A 10 mm drawbar, nearly 190 mm between its supports, spins at 24,000 rpm inside a spindle shaft and would whirl if nothing steadied it halfway. The guide for it sits between two stacks of disc springs, 20 mm outside and 10.2 mm inside, which press on it with their outer rims. The shaft's bore is 21 mm there. At a tool change the drawbar slides up to 7.5 mm and the guide half as far, under 2.0 to 3.7 kN from the springs. It gets assembly paste once and has to last a million changes. Every spindle takes one, so 1,500 a year; each millimetre of its length is lost to the springs.

A plain ring does the job. It slides on both its inside and outside and takes the spring rims on its faces, so it is turned from 42CrMo4, hardened and ground.

It measures 20.95 mm outside and 10.05 mm inside. That is 0.05 mm of play on each fit: free to slide, yet the drawbar can wander only 0.05 mm off the axis. By estimate this lifts its critical speed from about 16,000 to 36,000 rpm, which still has to be tested.

Four millimetres of length is enough, because the springs press on both faces and hold the ring square; a longer one would take room from the stacks.

The edges are broken by only 0.2 mm. The faces then stay flat out to 20.55 mm and carry the whole rim of the 20 mm discs. A 0.5 mm edge would end the flat at 19.95 mm, inside the rim.

The part in CadQuery (millimetres):

```python
"""Middle guide. Floats between the two stacks, and keeps the drawbar from whirling."""

import cadquery as cq

SEAT_EDGE = 0.2  # broken edges, kept small so that the flat faces carry the whole rims of the discs
SPRING_BORE = 21
BAR_D = 10
GUIDE_L = 4

result = (
    cq.Workplane("XY")
    .circle((SPRING_BORE - 0.05) / 2)
    .circle((BAR_D + 0.05) / 2)
    .extrude(GUIDE_L)
    .edges("%CIRCLE")
    .chamfer(SEAT_EDGE)
)
```
